Wanted: the motor pinion for a toy drone's rotor drive, 4 to 1. Measure along the shaft from the motor's front face; mm.

- Motor shaft: plain, 1.0 across, 4.3 long. There is no flat or thread.
- Wheel: acetal, 40 teeth, module 0.4, 20° pressure angle, profile shift -0.4, 16.5 across the tips. Its axis is 10.0 from the motor's, and its teeth run from 1.8 to 4.0.
- Motor mount: a lip reaches to 1.0, with a hole 5.6 across.

Torque is 1.7 mN m at full throttle and about 4.7 when the rotor is blocked, for 0.2 s at most. The speed is 31,600 rpm under full load and 44,000 unloaded. The gears get a trace of grease, and the place is warm. 400,000 a year.

The ratio and the 10 mm centres leave 10 teeth of module 0.4. So few teeth would be undercut; the cure is a profile shift of about (17 - 10) / 17 = 0.41. I use +0.4, which cancels the wheel's -0.4 and keeps the centres at 10.

Nylon runs quietly on acetal, and moulding gives teeth and bore in one half of the tool, so they stay concentric. The tips are 5.0 mm across and pass the mount's hole.

The shaft is plain, so grip must come from the bore: 0.93 mm, held to 0.03 either way, which is 0.04 to 0.10 tight. A chamfer leads the shaft in. At 3.5 mm long, the pinion ends flush with the shaft and covers the wheel's whole face, 0.8 mm clear of the motor. I estimate the grip at 4.6 mN m when damp and warm. That is ample for flight, but it may just slip on a blocked rotor, so it needs testing.

The model, in OpenSCAD:

```openscad
/*
Pinion. Pressed on over a flat anvil, until the motor's shaft meets that: flush with its end.

z = 0 is the pinion's end toward the motor, 0.8 from the motor's front face; -z points away from the motor.
*/

$fn = 96;

MODULE = 0.4;
PINION_TEETH = 10;
SHIFT = 0.4;
BACKLASH = 0.1;
PINION_D = 5.0;
PINION_W = 3.5;
PINION_PRESS = 0.07;
MOTOR_SHAFT_D = 1;

bore = (MOTOR_SHAFT_D - PINION_PRESS) / 2;
flank_steps = 12;
eps = 0.01;

function polar(r, degrees) = [r * cos(degrees), r * sin(degrees)];

// Points of the arc from p through q to s, of less than half a turn.
function arc(p, q, s) =
    let (
        u = q - p,
        v = s - p,
        d = 2 * (u.x * v.y - u.y * v.x),
        to_center = [v.y * (u * u) - u.y * (v * v), u.x * (v * v) - v.x * (u * u)] / d,
        center = p + to_center,
        r = norm(to_center),
        from = atan2(p.y - center.y, p.x - center.x),
        to = atan2(s.y - center.y, s.x - center.x),
        sweep = (to - from + 540) % 360 - 180
    )
    [for (i = [0 : flank_steps]) center + polar(r, from + sweep * i / flank_steps)];

// Involute teeth of 20 degrees, the first one on +x.
module gear_outline(teeth, shift, tip_d) {
    pitch_r = MODULE * teeth / 2;
    base_r = pitch_r * cos(20);
    root_r = pitch_r - MODULE * (1.25 - shift);
    thickness = MODULE * (PI / 2 + 2 * shift * tan(20)) - BACKLASH / 2;

    function half_angle(r) =
        let (lean = acos(min(base_r / r, 1)))
        (thickness / 2 / pitch_r + tan(20) - tan(lean)) * 180 / PI - 20 + lean;

    radii = [root_r, (root_r + tip_d / 2) / 2, tip_d / 2];
    step = 360 / teeth;

    polygon([
        for (k = [0 : teeth - 1])
            let (
                a = k * step,
                up = [for (r = radii) polar(r, a - half_angle(r))],
                down = [for (r = radii) polar(r, a + half_angle(r))]
            )
            each concat(arc(up[0], up[1], up[2]), arc(down[2], down[1], down[0]))
    ]);
}

difference() {
    translate([0, 0, -PINION_W])
        linear_extrude(PINION_W)
            gear_outline(PINION_TEETH, SHIFT, PINION_D);

    rotate_extrude()
        polygon([
            [0, eps],
            [bore + 0.2, eps],
            [bore + 0.2, 0],
            [bore, -0.3],
            [bore, -PINION_W - eps],
            [0, -PINION_W - eps]
        ]);
}
```
